- Clamps the floor of a suction-held thigh socket from inside, and seals it.
- Datum: top face of the socket's polypropylene floor disc. The disc is 8 mm thick and reaches at least 42 mm from the axis, with a 38 mm centre bore.
- Four M5 screws come up from below at ±14 mm fore and aft, ±23 mm sideways, through 11 mm holes in the disc. Their tips end 0.6 mm above the datum.
- Under the disc, and welded airtight to it, is the socket's floor, also drilled; only disc and floor may be squeezed, with 10 kN in all.
- No air may pass from these holes into the socket.
- A foam pad, 80 mm across, is glued on top, under the wearer's thigh.
- 900 N of body weight; sweat.
- Fifty a year.

Air could leak up through the screw holes or the centre bore, so the cup has no through hole. One O-ring, 66 × 2 mm, lies outside all of them. Its groove is 1.5 mm deep, which squeezes the cord by 0.5 mm against the disc.

A 5 mm plate is too thin for blind M5 threads. Four bosses, 10 mm across and 7 mm long, therefore reach down into the disc's holes. They give the screws 7.6 mm of thread. They stop 1 mm above the floor, so the clamping force goes through the plastic and not through the bosses.

The plate is 74 mm across, inside the disc's edge and just outside the seal. That spreads 10 kN to about 5 MPa, which polypropylene can hold. A shallow recess faces the disc's bore.

6061-T6 is strong enough. The cup is milled from solid, then anodised against sweat. The tapping holes end flat, 1.5 mm below the plate's top, and must be finished with an end mill: the point of a common 118° drill, run to the same depth, would leave only 0.2 mm to keep the air out.

The part in OpenSCAD (millimetres):

```openscad
// Socket cup. Its clamping face lies on z = 0.

$fn = 180;
eps = 0.01;

LEAD_IN = 0.4;
FLOOR_DISC_T = 8;
FLOOR_DISC_BORE = 38;
SOCKET_SCREW_AT = [14, 23];
SOCKET_SCREW_D = 5;
CUP_D = 74;
CUP_T = 5;
CUP_RECESS = [FLOOR_DISC_BORE, 1];  // diameter, depth
CUP_BOSS_D = 10;
CUP_BOSS_L = FLOOR_DISC_T - 1;
CUP_TAP_DEPTH = 9;
CUP_DRILL_D = 4.2;
CUP_DRILL_DEPTH = 10.5;
SEAL = [66, 2];  // O-ring, bore and cord; it lies on the disc, round all its holes
SEAL_GROOVE_W = 2.7;
SEAL_GROOVE_DEPTH = 1.5;

module ring(bore, outside, length) {
    linear_extrude(length)
        difference() {
            circle(d = outside);
            circle(d = bore);
        }
}

module at_socket_screws() {
    for (x = [-1, 1], y = [-1, 1])
        translate([x * SOCKET_SCREW_AT[0], y * SOCKET_SCREW_AT[1], -CUP_BOSS_L])
            children();
}

// Disc with both rims chamfered
module disc() {
    r = CUP_D / 2;
    rotate_extrude()
        polygon([
            [0, 0], [r - LEAD_IN, 0], [r, LEAD_IN],
            [r, CUP_T - LEAD_IN], [r - LEAD_IN, CUP_T], [0, CUP_T]
        ]);
}

// Boss with its free end chamfered, rooted in the disc
module boss() {
    r = CUP_BOSS_D / 2;
    rotate_extrude()
        polygon([
            [0, 0], [r - LEAD_IN, 0], [r, LEAD_IN],
            [r, CUP_BOSS_L + 1], [0, CUP_BOSS_L + 1]
        ]);
}

module screw_hole() {
    translate([0, 0, -eps]) {
        cylinder(d = SOCKET_SCREW_D, h = CUP_TAP_DEPTH + eps);
        cylinder(d = CUP_DRILL_D, h = CUP_DRILL_DEPTH + eps);
    }
}

module cup() {
    difference() {
        union() {
            disc();
            at_socket_screws() boss();
        }
        translate([0, 0, -eps])
            cylinder(d = CUP_RECESS[0], h = CUP_RECESS[1] + eps);
        at_socket_screws() screw_hole();
        translate([0, 0, -eps])
            ring(SEAL[0], SEAL[0] + 2 * SEAL_GROOVE_W, SEAL_GROOVE_DEPTH + eps);
    }
}

cup();
```
